Please design the fixed axle that a front wheel of our 1,000 kg utility vehicle turns on. Measure along the wheel's axis from the tyre's middle, outward positive.

- A steel knuckle, 44 mm square, ends at −63. Against it lies a 10 mm brake flange with a 62.3 mm hole. The axle is joined permanently to both.
- The brake backplate, bore 53, must be centred from −53 to −50. Its 62 mm spigot reaches back into the flange's hole, to −55.
- A lip seal for a 35 mm shaft sits from −45 to −38.
- Two taper roller bearings of 20 mm bore carry the hub. The inner one's back face is at −36, the outer one's at +20. Their play must be adjustable and then locked.
- A grease cap closes the space at +48.

Cornering gives 2.7 kN up and 1.6 kN inward at the ground, 232 mm below the axis; bumps reach 4.5 kN up. Wet, muddy use. We need 40 a year.

The bearings fix a 20 mm journal, so the steel has to do the work. At its root, 36 mm from the tyre's middle, cornering gives 1,600 × 0.232 − 2,700 × 0.036 = 274 N m, or about 350 MPa. I turn it from heat-treated 42CrMo4, which yields near 650 MPa at this bar size. A sharp corner against the bearing shoulder would roughly triple that stress, to some 1,050 MPa, and a crack there would cost the wheel. So this corner has a radius of 0.8 mm; the bearing leaves room for 1 mm. Even that about doubles the stress, to over 700 MPa: in hard cornering the corner's skin can still yield, so fatigue is still to be tested.

From there the axle grows inward: a short cone up to 35 mm for the seal, a 3 mm fillet, a 53 mm seat that centres the backplate, and a 62 mm foot. The foot is wide so that the welds lie well away from the fillet, in thick metal. This steel must be preheated for welding.

Under the outer bearing's last 4 mm, a 13 mm neck lets the threading tool run out. An M16 thread follows, with a 4 mm cross hole: on a 3 mm washer, a castle nut sets the play and a split pin locks it. Without the washer the 19 mm nut would end at +39, short of the hole's far edge at +40.5. The end stops at +45, inside the cap. A centre hole there serves the tailstock.

The part in CadQuery (millimetres):

```python
"""Stub axle. Its wide foot is welded to the knuckle and into the brake flange, well away from the fillet that the wheel bends."""

import math
import cadquery as cq

BACKPLATE_AT = -53
BACKPLATE_T = 3
CONES_AT = (-36, 20)
FRONT_NUT_AT = 20
STUB_FOOT = 62
BACKPLATE_BORE = 53
SPLIT_PIN_AT = 38.5
SPIGOT = 2
SEAL = (35, 47, 7)
FLANGE_T = 10
CENTRE_DEPTH = 3.5  # of the centre holes in the shafts' ends

face = BACKPLATE_AT + BACKPLATE_T
foot = BACKPLATE_AT - FLANGE_T
shoulder = BACKPLATE_AT - SPIGOT - 0.5
end = FRONT_NUT_AT + 25
lead_in = 1
spigot_r = (BACKPLATE_BORE - 0.06) / 2
seal_r = SEAL[0] / 2
bearing_r = 19.99 / 2

stub = (
    cq.Workplane("XZ")
    .moveTo(0, foot)
    .lineTo(STUB_FOOT / 2 - lead_in, foot)
    .lineTo(STUB_FOOT / 2, foot + lead_in)
    .lineTo(STUB_FOOT / 2, shoulder)
    .lineTo(spigot_r, shoulder)
    .lineTo(spigot_r, face)
    .lineTo(seal_r + 3, face)
    .tangentArcPoint((-3, 3))
    .lineTo(seal_r, CONES_AT[0] - 3)
    .lineTo(30 / 2, CONES_AT[0])
    .lineTo(bearing_r + 0.8, CONES_AT[0])
    .tangentArcPoint((-0.8, 0.8))  # the inner bearing's corner leaves room for 1
    .lineTo(bearing_r, FRONT_NUT_AT - 4)
    .lineTo(13 / 2, FRONT_NUT_AT - 4)
    .lineTo(13 / 2, FRONT_NUT_AT)
    .lineTo(16 / 2, FRONT_NUT_AT)
    .lineTo(16 / 2, end - lead_in)
    .lineTo(16 / 2 - lead_in, end)
    .lineTo(0, end)
    .close()
    .revolve(360, (0, 0), (0, 1))
)

# The 60 degree seat for the tailstock
centre_hole = (
    cq.Workplane("XZ")
    .polyline([(0, end), (CENTRE_DEPTH * math.tan(math.radians(30)), end), (0, end - CENTRE_DEPTH)])
    .close()
    .revolve(360, (0, 0), (0, 1))
)
split_pin_hole = cq.Workplane("YZ").center(0, SPLIT_PIN_AT).circle(4 / 2).extrude(9, both=True)

result = stub.cut(centre_hole).cut(split_pin_hole)
```
